- Interface between a robot's wrist and interchangeable grippers.
- Datum: centre of the wrist block's flat face, u across and v up. The face is 65 mm wide and 28 mm high.
- Wrist side: two M6 threads at u = ±15, v = 0; two 5 mm dowels, pressed into the block at u = ±26, v = 0, stand 8 mm out.
- Gripper side: four M6 screws at u = ±32, v = ±20; two 5 mm pins at u = 0, v = ±20. The gripper lies flat against the part.
- Load: 220 N downward, 80 mm in front of the mounting face.
- Grippers are changed often and must return to the same place.
- 500 a year.

The gripper needs a flat face, so the wrist screws are countersunk and nothing stands out. An 80 × 56 mm plate leaves 8 mm from the gripper's screws to the edges. At 8 mm thick it is flush with the dowels. Bare aluminium would give the gripper's M6 threads 1.3 diameters, but wears out when grippers are changed often. So these four holes take M6 wire thread inserts, 6 mm or one diameter long, in threads of 7.3 mm outside diameter.

The load acts 88 mm in front of the wrist block and tips the plate with 220 × 0.088 = 19.4 Nm over the block's lower edge, 14 mm below the screws. Each screw then pulls with 19.4 / 0.014 / 2 = 690 N, which M6 carries easily.

Dowels take the position. One sits in a reamed hole, the other in a slot that points at it, so small errors in their spacing cannot jam the plate. The gripper's two pins have a reamed hole at v = 20 and a slot at v = -20, both beyond the block, so a stuck pin can be pushed out from behind. With two round holes and their 0.01 mm of play, a gripper whose pins are spaced more than 0.01 mm wrong would jam. The slot is 6 mm long along v, which allows 0.5 mm either way, and 5.03 mm wide.

The blank is laser-cut from 6061-T6. Black anodising protects the face. The fits are made after it, in one set-up on the mill, because a coat of 0.01 mm would narrow the holes by their whole 0.01 mm of play. The wire inserts go in last, because the anodising bath would attack their steel.

The part in CadQuery (millimetres):

```python
"""Tool plate."""

import cadquery as cq

CLEAR = {3: 3.4, 4: 4.5, 5: 5.5, 6: 6.6, 8: 9}
SLIP = 0.01
SLOT_PLAY = (1, 0.03)  # along and across the slot that takes the second of two dowels far apart
TOOL_PLATE, TOOL_SCREWS, TOOL_HOLES = (80, 56, 8), (-15, 15), [(u, v) for u in (-32, 32) for v in (-20, 20)]
TOOL_DOWEL = 5
TOOL_DOWELS = (-26, 26)
TOOL_LOCATORS = (20, -20)  # the reamed hole, then the slot
INSERT_THREAD = 7.3  # outside diameter of the thread that takes an M6 wire insert


def dowel_seats(part, points, d, angle):
    """A reamed hole locates the piece; a slot that points at it clocks the piece."""
    first, second = points
    along, across = [d + play for play in SLOT_PLAY]
    return (
        part.faces(">X").workplane(origin=(0, 0, 0))
        .pushPoints([first]).hole(d + SLIP)
        .pushPoints([second]).slot2D(along, across, angle).cutThruAll()
    )


def make_tool_plate():
    """Dowelled to the wrist block; a second reamed hole and slot locate the tool."""
    w, h, t = TOOL_PLATE
    part = cq.Workplane("YZ", origin=(-t, 0, 0)).rect(w, h).extrude(t).edges("|X").fillet(4)

    # For the heads of ISO 10642.
    part = (
        part.faces("<X").workplane(origin=(-t, 0, 0))
        .pushPoints([(u, 0) for u in TOOL_SCREWS])
        .cskHole(CLEAR[6], 2 * 1.12 * 6, 90)
    )

    # the inserts are 6 long, wound in after anodising
    part = part.faces(">X").workplane(origin=(0, 0, 0)).pushPoints(TOOL_HOLES).hole(INSERT_THREAD)

    part = dowel_seats(part, [(u, 0) for u in TOOL_DOWELS], TOOL_DOWEL, 0)
    part = dowel_seats(part, [(0, v) for v in TOOL_LOCATORS], TOOL_DOWEL, 90)
    return part


result = make_tool_plate()
```
